Strips that run from pole to pole make up the rolling cage of a small drone. This one guards the front or back.

- Datum: the strip's middle, inner face. It lies on a sprung carbon batten, 5 x 1.5 mm, that carries the bending. To each side the face follows a 240 mm radius for 34 degrees, 30 mm straight, a 161 mm radius for 56 degrees, then 27 mm straight to the cage's axis.
- Twine ties it to the batten at the middle and every 89 mm, three times to each side, and must not slip along.
- Poles: pockets 12.4 mm wide inside a 52 mm flange, stops 7.3 mm from the axis, M2 screws at 10.5 mm.
- The neighbours' edges begin 33 degrees round the axis.
- Rubber tape, 6 mm wide, must be held on the outer edges level with the ties.
- Air must pass; walls must not. It takes bumps at 1 m/s.
- 80 a year, no mould.

Since the batten gives the stiffness, the strip itself can be thin and tough: 1.5 mm polypropylene, laser-cut flat. It is then held at 140 °C on a form of the batten's curve, so that it lies there without stress.

It spans 27 degrees to each side of its middle, 222 mm at the widest, and so stays 6 degrees clear of its neighbours. A 9 mm rail runs along each edge and a 5 mm spine over the batten. Struts of 4 mm zigzag between them and meet on the spine in six-pointed stars. This keeps a wall out with little sheet in the air's way. Window corners are rounded by 6 to 10 mm, because sharp ones would tear under repeated bumps.

Pairs of small lugs on the spine, 7 mm apart, keep each tie in place. Slots of 7 x 1.6 mm in the rails let the tape be wound round the edge. The ends narrow to 12 mm tongues with 2.4 mm screw holes.

The model, in CadQuery:

```python
"""Leaf.

The origin lies on the cage's axis, midway between the poles. X runs along the axis and Z outward;
the brief's datum, the middle of the inner face, is at (0, 0, CAGE_R), 218.3 mm out.
The cap lies over the leaves' tips in the pockets. With whole = False the same code makes a neighbour, a leaf halved along its spine.
"""

import math
import cadquery as cq

SHEET = 1.5
LEAF_ANGLE = 27  # half of the angle that a whole leaf covers about the axis
CROWN_R, CROWN_ANGLE = 240, 34  # inside radii and angles, from a leaf's middle to its tip: the bow of its batten, to which it is set hot
SHOULDER_R, SHOULDER_ANGLE = 161, 90 - CROWN_ANGLE
LAND_L = 30  # straight along one strut, between the forms for crown and shoulder
HUB_FLAT = 27  # the tips lie flat inside this radius
TIP_R = 7.5  # and end at this one
NODE_PITCH, BAYS = 89, 3  # bays to each side of the middle
RAIL_W, SPINE_W, STRUT_W = 9, 5, 4
WINDOW_R = (9, 9, 9, 8, 8, 7, 6)  # corners, window by window from the middle
STAR_R = 1  # more at the point of a window that meets a star
LUG_R, LUG_PITCH = 2, 7  # pairs of lugs on the spine; a binding lies between each pair
RAIL_SLOT = (7, 1.6)  # in each node of a rail
TONGUE_W, TONGUE_ROOT_R, TIP_LAND_L = 12, 1.5, 56  # a leaf's tip and a cap's arm share a pocket of the hub
TIP_SCREW_R = 10.5
M2_CLEAR = 2.4
HUB_D = 52
LEAF_CURVE = ((CROWN_R, CROWN_ANGLE), (0, LAND_L), (SHOULDER_R, SHOULDER_ANGLE), (0, HUB_FLAT))
LEAF_RUNS = [math.radians(size) * (radius + SHEET / 2) if radius else size for radius, size in LEAF_CURVE]
LEAF_BREAKS = [sum(LEAF_RUNS[:k]) for k in range(1, len(LEAF_RUNS))]
POLE_S = sum(LEAF_RUNS)  # in the flat, from a leaf's middle to the axis
TIP_S = POLE_S - TIP_R
TIP_SCREW_S = POLE_S - TIP_SCREW_R
BAY_S = [bay * NODE_PITCH for bay in range(-BAYS, BAYS + 1)]


def leaf_curve(s):
    """Run, drop and slope of a leaf's inner face, s along the flat from its middle."""
    run = drop = slope = 0
    for k, ((radius, _), length) in enumerate(zip(LEAF_CURVE, LEAF_RUNS)):
        step = s if k == len(LEAF_RUNS) - 1 else min(s, length)
        if radius:
            turned = slope + step / (radius + SHEET / 2)
            run += radius * (math.sin(turned) - math.sin(slope))
            drop += radius * (math.cos(slope) - math.cos(turned))
            slope = turned
        else:
            run += step * math.cos(slope)
            drop += step * math.sin(slope)
        s -= step
    return run, drop, slope


POLE_X, CAGE_R, _ = leaf_curve(POLE_S)


def leaf_plane(s):
    """The plane that touches a leaf's inner face at s; its Z points outward."""
    run, drop, slope = leaf_curve(abs(s))
    side = math.copysign(1, s)
    return cq.Plane((side * run, 0, CAGE_R - drop), (math.cos(slope), 0, -side * math.sin(slope)), (side * math.sin(slope), 0, math.cos(slope)))


def leaf_point(s, across=0, out=0):
    return leaf_plane(s).toWorldCoords((0, across, out))


def leaf_width(s):
    """From the spine's middle to the rail's outer edge."""
    return leaf_point(s).z * math.tan(math.radians(LEAF_ANGLE))


def rail_point(s):
    """On the rail's inner edge, in the flat."""
    return s, leaf_width(s) - RAIL_W * math.hypot(1, leaf_width(s + 0.5) - leaf_width(s - 0.5))


def rail_node(s):
    """The middle of a rail's slot, in the flat; X runs along the rail."""
    angle = math.degrees(math.atan(leaf_width(s + 0.5) - leaf_width(s - 0.5)))
    return cq.Location(cq.Vector(*rail_point(s), 0), cq.Vector(0, 0, 1), angle)


def lug_places(side):
    return [(s + way * LUG_PITCH / 2, side * SPINE_W / 2) for s in BAY_S for way in (-1, 1)]


def leaf_openings(whole):
    """The windows and rail slots of a leaf, in the flat."""
    nodes = [(k * NODE_PITCH / 2, 0) if k % 2 else rail_point(k * NODE_PITCH / 2) for k in range(-2 * BAYS - 1, 2 * BAYS + 2)]
    outline = cq.Workplane("XY").moveTo(*nodes[1])
    for bay in range(-BAYS, BAYS):
        outline = outline.threePointArc(*(rail_point((bay + part) * NODE_PITCH) for part in (0.5, 1)))
    outline = outline.lineTo(*nodes[-1]).lineTo(*nodes[0]).close()

    field = cq.Sketch().face(outline.val()).rect(2 * POLE_S, SPINE_W, mode="s")
    for (x0, y0), (x1, y1) in zip(nodes, nodes[1:]):
        length, angle = math.hypot(x1 - x0, y1 - y0), math.degrees(math.atan2(y1 - y0, x1 - x0))
        field = field.push([((x0 + x1) / 2, (y0 + y1) / 2)]).slot(length, STRUT_W, angle, mode="s").reset()

    windows = []
    for window in field:
        k = round(abs(window.Center().x) / (NODE_PITCH / 2))
        point, *others = sorted(window.Vertices(), key=lambda v: v.Y)
        window = window.fillet2D(WINDOW_R[k], others)
        point = min(window.Vertices(), key=lambda v: (v.Center() - point.Center()).Length)
        windows.append(window.fillet2D(WINDOW_R[k] + STAR_R * (k % 2), [point]))

    slot_l, slot_w = RAIL_SLOT
    openings = list(
        cq.Sketch()
        .face(cq.Compound.makeCompound(windows))
        .push(lug_places(1))
        .circle(LUG_R, mode="s")
        .reset()
        .push([rail_node(s) for s in BAY_S])
        .slot(slot_l - slot_w, slot_w)
        .reset()
    )
    if whole:
        openings += [face.mirror("XZ") for face in openings]
    return openings


def free_edge():
    """What stands out from a half leaf's spine, in the flat: the lugs, and a land at each tip for the cap's arm."""
    return list(
        cq.Sketch()
        .push(lug_places(-1))
        .circle(LUG_R)
        .reset()
        .push([(side * (POLE_S - TIP_LAND_L / 2), 0) for side in (-1, 1)])
        .slot(TIP_LAND_L - TONGUE_W, TONGUE_W)
        .reset()
    )


def tip_waste():
    """What is cut away beside a tip's tongue, about the cage's axis."""
    return (
        cq.Workplane("XY")
        .pushPoints([(0, side * (TONGUE_W + HUB_D / 2) / 2) for side in (-1, 1)])
        .box(HUB_D, HUB_D / 2, 4 * SHEET)
        .edges("|Z")
        .fillet(TONGUE_ROOT_R)
    )


def wrap(face):
    """A flat shape laid on the leaf's curve, as a solid that runs square through the sheet."""
    middle = leaf_plane(face.Center().x)
    normal = middle.zDir
    ends = []
    for out in (-LEAF_RUNS[0] / 16, 2 * SHEET):
        end = middle.toWorldCoords((0, 0, out))
        curves = []
        for edge in face.outerWire().Edges():
            spots = edge.positions([k / 8 for k in range(9)])
            rays = [(leaf_point(spot.x, spot.y), leaf_plane(spot.x).zDir) for spot in spots]
            points = [start + way * ((end - start).dot(normal) / way.dot(normal)) for start, way in rays]
            curves.append(cq.Edge.makeSpline(points[:-1], periodic=True) if edge.IsClosed() else cq.Edge.makeSpline(points, parameters=list(range(9))))
        ends.append(cq.Wire.assembleEdges(curves))
    return cq.Solid.makeLoft(ends, True)


def curved_strip(reach, inner, outer):
    """The side view of a strip that follows the leaf's curve to reach on each side, from inner to outer above the leaf's inner face."""
    stations = sorted(side * s for s in (*LEAF_BREAKS, reach) for side in (-1, 1))

    def flat(s, out):
        point = leaf_point(s, 0, out)
        return point.x, point.z

    strip = cq.Workplane("XZ", origin=(0, CAGE_R, 0)).moveTo(*flat(stations[0], outer))
    for out, stops in ((inner, stations), (outer, stations[::-1])):
        strip = strip.lineTo(*flat(stops[0], out))
        for start, end in zip(stops, stops[1:]):
            if (leaf_plane(start).zDir - leaf_plane(end).zDir).Length < 1e-6:
                strip = strip.lineTo(*flat(end, out))
            else:
                strip = strip.threePointArc(flat((start + end) / 2, out), flat(end, out))
    return strip.close()


whole = True

sections = []
for s in (k * (TIP_S + 1) / 16 for k in range(-16, 17)):
    across = cq.Plane(leaf_point(s), (0, 1, 0), leaf_plane(s).xDir)
    sections.append(cq.Workplane(across).rect(2 * leaf_width(s), 6 * SHEET).val())

leaf = curved_strip(TIP_S, 0, SHEET).extrude(2 * CAGE_R).intersect(cq.Workplane(obj=cq.Solid.makeLoft(sections)))

if not whole:
    waste = cq.Workplane("XZ", origin=(0, -SPINE_W / 2, 0)).box(3 * POLE_X, 3 * CAGE_R, CAGE_R, centered=(True, True, False))
    for face in free_edge():
        waste = waste.cut(wrap(face))
    leaf = leaf.cut(waste)

leaf = leaf.cut(cq.Compound.makeCompound([wrap(face) for face in leaf_openings(whole)]))

beside = tip_waste().val()
for side in (-1, 1):
    leaf = leaf.cut(cq.Workplane(obj=beside.moved(leaf_plane(side * POLE_S).location)))
    leaf = leaf.cut(cq.Workplane(leaf_plane(side * TIP_SCREW_S)).cylinder(4 * SHEET, M2_CLEAR / 2))

result = leaf
```
